Operators in a dairy will turn this, often with wet hands: up to 25 turns at a cup change, and as much as 2 N·m at the end of travel.

It goes on the end of a steel journal, 7.95 across. Measure from the shoulder that the knob butts against, which is a sleeve 14 across. The journal stands 18 out of it and has a flat 0.5 deep, from 4 to 14. A counter's hub, 20 across, turns with the journal and ends 1 mm behind the shoulder.

The knob must come off with a hand tool so that the counter can be changed. We need 50 a year, and there is no money for a mould.

Wet fingers slip on a round knob, so this one is square. Fingers push on opposite flats near opposite edges, at most 29.4 mm apart between the rounded chamfers. There 2 N·m takes 68 N a side, and with the finger pads 20 mm apart it takes 100 N. That is a firm grip, but it does not hang on friction. The length of 46 gives room for several fingers. The long edges are chamfered by 2.3 so that they do not bite over 25 turns. The edges round both end faces would cut wet fingers if they were left sharp, so they are chamfered by 1. The corners beside the long chamfers are rounded by 1.2, so that the end chamfers run round them unbroken.

A mould is ruled out, so it is milled standing from square aluminium bar and anodised.

The bore is reamed to 8 and 19 deep, 1 more than the journal's length, so the knob stops on the sleeve and not on the bottom of the hole. One M5 thread enters 9 from the inner face, over the middle of the flat. A 12 mm grub screw there ends 2 below the surface. Its flat end is 3.5 across, so at 2 N·m it bears on the flat 1.75 off the middle and takes about 1.1 kN, which the long thread holds.

The model, in build123d:

```python
"""Knob."""

import math
from collections import namedtuple
from build123d import *

Thread = namedtuple("Thread", "d pitch clear")
M5 = Thread(5, 0.8, 5.5)
LEAD_IN = 0.3  # chamfer at the mouth of every seat and tapped hole
DRILL_POINT = 140
REAM_STOCK, REAM_RUN_OUT = 0.2, 1
JOURNAL_BORE = 8
FLANGE_SPAN = 60
FLANGE_BAR = 32
FLANGE_TONGUE = 30
FLANGE_R = 5
FLANGE_INSIDE_R = 2
KNOB_A = 35
KNOB_L = 46
KNOB_CHAMFER = 2.3
KNOB_R = 1.2  # more than the end chamfer, which has to run round these corners
KNOB_END_CHAMFER = 1
KNOB_BORE_DEPTH = 19
KNOB_HOLE = 9
ARM_L = 128
ARM_W = 40
ARM_R = 10
TARGET_L = 60
TARGET_HEAD_H = 28
STEM_W = 7
TARGET_HEAD_W = 36
TARGET_INSIDE_R = 1
DOWN = (0, 0, -1)
RIGHT = (1, 0, 0)
HANGING = (Align.CENTER, Align.CENTER, Align.MAX)
FLANGE_HALF = [(FLANGE_TONGUE / 2, -FLANGE_SPAN / 2, FLANGE_R), (FLANGE_TONGUE / 2, -FLANGE_BAR / 2, FLANGE_INSIDE_R), (FLANGE_SPAN / 2, -FLANGE_BAR / 2, FLANGE_R),
               (FLANGE_SPAN / 2, FLANGE_BAR / 2, FLANGE_R), (FLANGE_TONGUE / 2, FLANGE_BAR / 2, FLANGE_INSIDE_R), (FLANGE_TONGUE / 2, FLANGE_SPAN / 2, FLANGE_R)]
KNOB_FLAT = KNOB_A - 2 * KNOB_CHAMFER
KNOB_HALF = [(KNOB_FLAT / 2, -KNOB_A / 2, KNOB_R), (KNOB_A / 2, -KNOB_FLAT / 2, KNOB_R), (KNOB_A / 2, KNOB_FLAT / 2, KNOB_R), (KNOB_FLAT / 2, KNOB_A / 2, KNOB_R)]
TARGET_HALF = [(STEM_W / 2, -TARGET_L, 0), (STEM_W / 2, -TARGET_HEAD_H, TARGET_INSIDE_R), (TARGET_HEAD_W / 2, -TARGET_HEAD_H, 0), (TARGET_HEAD_W / 2, 0, 0)]
ARM_HALF = [(ARM_W / 2, -ARM_L, ARM_R), (ARM_W / 2, 0, 0)]
FLANGE_OUTLINE, KNOB_OUTLINE, TARGET_OUTLINE, ARM_OUTLINE = (half + [(-u, v, r) for u, v, r in reversed(half)]
                                                             for half in (FLANGE_HALF, KNOB_HALF, TARGET_HALF, ARM_HALF))


def facing(way, points):
    """Places for holes in a face that looks that way."""
    return Locations(*[Plane(p, z_dir=way).location for p in points])


def point_length(d):
    return d / 2 / math.tan(math.radians(DRILL_POINT / 2))


def drilled(d, depth):
    """A blind hole that ends in the drill's point."""
    Hole(d / 2, depth)
    with Locations((0, 0, -depth)):
        Cone(0, d / 2, point_length(d), align=HANGING, mode=Mode.SUBTRACT)


def seat(d, depth):
    """A hole with a lead-in."""
    CounterSinkHole(d / 2, d / 2 + LEAD_IN, depth, 90)


def reamed(d, depth):
    drilled(d - REAM_STOCK, depth + REAM_RUN_OUT)
    seat(d, depth)


def rounded(corners, plane):
    """A sketch from corners (u, v, radius)."""
    with BuildSketch(plane) as sketch:
        Polygon(*[c[:2] for c in corners], align=None)
        for u, v, r in corners:
            if r:
                fillet(sketch.vertices().sort_by_distance((u, v, 0))[0], r)
    return sketch.sketch


with BuildPart() as knob:
    extrude(rounded(KNOB_OUTLINE, Plane.XY), amount=KNOB_L)
    chamfer(knob.faces().filter_by(Axis.Z).edges(), KNOB_END_CHAMFER)
    with facing(DOWN, [(0, 0, 0)]):
        reamed(JOURNAL_BORE, KNOB_BORE_DEPTH)
    with facing(RIGHT, [(KNOB_A / 2, 0, KNOB_HOLE)]):
        seat(M5.d, KNOB_A / 2)

result = knob.part
```
